- Where feed gas enters the top of an adsorber column, this part keeps the jet from digging into the bed.
- Datum: the lower end face of the inlet nozzle, on the column's axis. The face is a ring, 125 mm outside and 97.4 mm inside.
- Below it: a loose layer of 13 mm balls, 300 mm down.
- Beside it: the wall of an upright loading tube, 158 mm from the axis on one side.
- Flow: 0.137 m³/s (1.74 kg/s), arriving at 18 m/s. Stopping it takes 1.74 x 18.4 = 32 N. The pressure loss should stay small.
- In regeneration, gas leaves upward through the same part at up to 250 °C.
- The gas is purified to 1 ppb, so no dirt traps or loose pieces.
- Needed: 40 a year.

An 18 m/s jet aimed at loose balls would push them aside, so the gas has to be turned outward. A closed cup under the nozzle does this: its floor stops the jet and a ring of holes lets it out sideways.

Eight holes of 36 mm give 8 x 1,018 = 8,140 mm², a little more than the nozzle's 7,450 mm², so the cup doesn't throttle the line. They fill most of the wall; the strips between them are 5 mm wide at the inside, ample for 32 N.

The cup is 114.3 mm outside with a 4 mm wall. Its rim lands on the nozzle's end face with about 5 mm of face left outside for the weld. At 70 mm high it ends 230 mm above the balls and stands 101 mm from the loading tube.

It is turned from 316L with its 5 mm floor in one piece, so the floor has no seam to hold dirt. Then it is cross-drilled and electropolished.

The holes sit low in the wall, with their centres 48 mm below the rim. At mid-height they would end 12 mm above the floor, and the dish below them would hold whatever dust or water falls in. Holes that just met the floor would touch it at a single point, and the rounded corner that the turning tool leaves would still make a lip there. So they cut 1 mm into the floor, which opens each of them 12 mm wide at floor level and leaves 4 mm of metal below.

The model, in OpenSCAD:

```openscad
// Diffuser.

$fn = 192;

DIFFUSER_D = 114.3;
DIFFUSER_H = 70;
DIFFUSER_FLOOR = 5;
DIFFUSER_HOLE = 36;
DIFFUSER_DRAIN = 1;  // the holes cut this far into the floor, so that no lip holds dirt

floor_z = DIFFUSER_FLOOR - DIFFUSER_H;

module rod(d, z0, z1) {
    translate([0, 0, min(z0, z1)])
        cylinder(d = d, h = abs(z1 - z0));
}

// Revolves a profile of (diameter, z) about z.
module turn(points) {
    rotate_extrude()
        polygon([for (p = points) [p[0] / 2, p[1]]]);
}

module diffuser_ports() {
    for (a = [0 : 45 : 315])
        translate([0, 0, floor_z - DIFFUSER_DRAIN + DIFFUSER_HOLE / 2])
            rotate([0, 90, a])
                children();
}

difference() {
    turn([
        [0, -DIFFUSER_H],
        [DIFFUSER_D, -DIFFUSER_H],
        [DIFFUSER_D, 0],
        [DIFFUSER_D - 8, 0],
        [DIFFUSER_D - 8, floor_z],
        [0, floor_z]
    ]);
    diffuser_ports()
        rod(DIFFUSER_HOLE, 40, DIFFUSER_D);
}
```
